In the base of a serving robot the battery slides in lengthwise from the rear and lies on a steel floor plate. Something must keep it from lifting or shifting sideways, without being undone when the battery is changed.
- Battery: 104 mm wide, 76 mm high, 190 mm long, 2.6 kg, with 4 mm round edges.
- Floor plate: four M4 threads, 132 mm apart across the battery and 14 mm apart along it, centred across its width. The plate is 152 mm wide there.
- A second plate lies 112 mm above the floor plate.
- Load: take twice the battery's weight, 51 N, upward or sideways, for jolts at door sills.
- Indoors, with some damp. 1,500 a year.

A bridge over the battery does the job with no moving part, and the battery slides through it. I cut it from 2 mm S235 sheet and bend it to a hat with four bends, then zinc plate it against damp.

Inside it measures 105 x 76.5 mm, so the battery has 0.5 mm at each side and on top: enough to slide, too little to rattle far. The strip is 28 mm wide, which takes two screws in each foot. The feet end 146 mm apart, inside the plate's edge.

An upward jolt of 51 N in the middle of the 105 mm span gives 51 x 105/4 = 1,340 N mm on a section of 18.7 mm³, or 72 MPa. Sideways, one leg alone loaded at half height sees 51 x 38/18.7 = 104 MPa. Both are under half of the steel's yield.

CAD program (CadQuery, mm):

```python
"""Battery strap."""

import cadquery as cq

CLEAR = {3: 3.4, 4: 4.5, 5: 5.5, 6: 6.6, 8: 9, 10: 10.5}  # clearance holes by thread
SHEET = 2  # folded steel brackets, bent at a radius of one thickness
BATTERY = (190, 104, 76)
STRAP_W = 28
STRAP_SPAN = 146
STRAP_PLAY = 0.5
STRAP_SCREWS = (14, 132)


def hat(inside, height, span):
    """The outline of a hat section that stands on z = 0, with sharp bends."""
    wall, top, end = inside / 2, height - SHEET, span / 2
    under = [(-end, 0), (-wall, 0), (-wall, top), (wall, top), (wall, 0), (end, 0)]
    outer = wall + SHEET
    over = [(end, SHEET), (outer, SHEET), (outer, height), (-outer, height), (-outer, SHEET), (-end, SHEET)]
    return under + over


STRAP_LINE = hat(BATTERY[1] + 2 * STRAP_PLAY, BATTERY[2] + STRAP_PLAY + SHEET, STRAP_SPAN)

strap = (
    cq.Workplane("XZ")
    .polyline(STRAP_LINE)
    .close()
    .extrude(STRAP_W / 2, both=True)
    # inside of the bends
    .edges("|Y and (not (<Z or >Z or <X or >X))")
    .fillet(SHEET)
    # outside of the bends
    .edges("|Y and (<Z or >Z) and (not (<X or >X))")
    .fillet(2 * SHEET)
)

screws = (
    cq.Workplane("XY")
    .rarray(STRAP_SCREWS[1], STRAP_SCREWS[0], 2, 2)
    .circle(CLEAR[4] / 2)
    .extrude(SHEET)
)

result = strap.cut(screws)
```
